We need a seat that holds a standard caster under a hopper's rail and lets the customer change the caster by undoing a single nut.

- Caster top plate: 101.6 mm wide, 114.3 mm long, 6.35 mm thick, its upper edges rounded to 3 mm.
- Under that plate: the swivel head, 72 mm across, and, 15 to 24 mm down, the top of the fork, which sweeps 48 mm from the caster's centre. A swivel wheel trails 58 mm from that centre, to any side.
- Above: the flat underside of a steel rail, 102 mm wide, from 61 mm inboard of the caster's centre line to 41 mm outboard, to which the seat is fixed for good.
- Retainer: one 3/8 in carriage bolt, 127 mm long, with a 9.5 mm square neck and a lock nut. It lies across the hopper.
- On the inboard side, the tipping chute passes 82 mm from the caster's centre line. Nothing may reach that far, bolt included.

With the hopper full and one wheel off the ground, a caster carries up to 5.5 kN. That weight must not go through the bolt. Floors are level concrete; the hopper also stands in the rain. 2,400 a year, without press tools.

To need only one bolt, the plate's other edge must be held by shape. I bend the seat from 4 mm sheet with one end curled under, on a 5 mm inside radius. The caster's plate goes into this nose at a slant and swings up flat. An end tab, 1.2 mm clear of the plate, stops it from sliding out.

Two cheeks hang down 32 mm and guide the plate's sides with 2.4 mm of play in all. The bolt crosses them 2.4 mm below the plate, so the weight passes from plate to flat seat and the bolt only retains. It is not idle, though: a swivel wheel that trails outboard stands 17 mm beyond the rail's edge, and 5.5 kN there pulls the plate's far side down with up to 5.5 × 17 / 92 = 1.0 kN. Bolt and nose share this; even alone, and with its thread in that cheek, the bolt would see only 1,000 / 44 = 23 MPa of shear at the thread's root. One 10.5 mm square hole in each cheek takes the neck from either side.

The cheeks and tab are bent on a 4 mm radius, one thickness, so the steel is S355MC. Slots between tab and cheeks keep the bends from tearing. The finish is hot-dip zinc. A loaded kerb strike could still bend a corner.

The part in CadQuery (millimetres):

```python
"""Caster receiver. The caster's plate slides into the curled nose, swings up inside the end tab, and a bolt passes beneath it."""

import cadquery as cq

PAD_T, PAD_R, PAD_W, PAD_L, PAD_DEPTH, NOSE_R, NOSE_CURL = 4, 4, 112, 140, 32, 5, 235
PAD_SEAT = 109
PAD_TAB_W = 66
PAD_TAB_L = 12
PAD_BEND = PAD_T + PAD_R
PAD_BOLT_Y, PAD_BOLT_DROP, NECK_HOLE = 103, 17.5, 10.5
FROM_EDGE = (True, False, False)

flat = PAD_W - 2 * PAD_BEND

# top plate and cheeks, as a folded channel
bottom = cq.Workplane("XY", origin=(0, 0, -PAD_DEPTH))
inside = (
    bottom.box(PAD_W - 2 * PAD_T, PAD_L, PAD_DEPTH - PAD_T, centered=FROM_EDGE)
    .edges("|Y and >Z")
    .fillet(PAD_R)
)
pad = (
    bottom.box(PAD_W, PAD_L, PAD_DEPTH, centered=FROM_EDGE)
    .edges("|Y and >Z")
    .fillet(PAD_BEND)
    .cut(inside)
    .edges("|X and <Z")
    .chamfer(14)
)

# square neck of an ASME B18.5 3/8 in carriage bolt
neck = (
    cq.Workplane("YZ")
    .moveTo(PAD_BOLT_Y, -PAD_BOLT_DROP)
    .rect(NECK_HOLE, NECK_HOLE)
    .extrude(PAD_W, both=True)
)
pad = pad.cut(neck)

# opening for the end tab
opening = (
    cq.Workplane("XY")
    .moveTo(0, PAD_SEAT + PAD_L / 2)
    .rect(PAD_TAB_W, PAD_L)
    .extrude(-PAD_T)
)
# bend reliefs
reliefs = (
    cq.Workplane("XY", origin=(0, PAD_SEAT + PAD_L / 2 - PAD_T, 0))
    .rarray(PAD_TAB_W + PAD_T, 1, 2, 1)
    .slot2D(PAD_L, PAD_T, 90)
    .extrude(-PAD_T)
)
pad = pad.cut(opening).cut(reliefs)

# curled to its edge
nose = (
    cq.Workplane("XZ")
    .moveTo(0, -PAD_T / 2)
    .rect(flat, PAD_T)
    .revolve(NOSE_CURL, (0, -PAD_T - NOSE_R, 0), (1, -PAD_T - NOSE_R, 0))
)

# end tab
tab_bend = (
    cq.Workplane("XZ", origin=(0, PAD_SEAT, 0))
    .moveTo(0, -PAD_T / 2)
    .rect(PAD_TAB_W, PAD_T)
    .revolve(90, (0, -PAD_BEND, 0), (-1, -PAD_BEND, 0))
)
tab = cq.Workplane("XY", origin=(0, PAD_SEAT + PAD_R, -PAD_BEND - PAD_TAB_L)).box(
    PAD_TAB_W, PAD_T, PAD_TAB_L, centered=FROM_EDGE
)

result = pad.union(nose).union(tab_bend.union(tab))
```
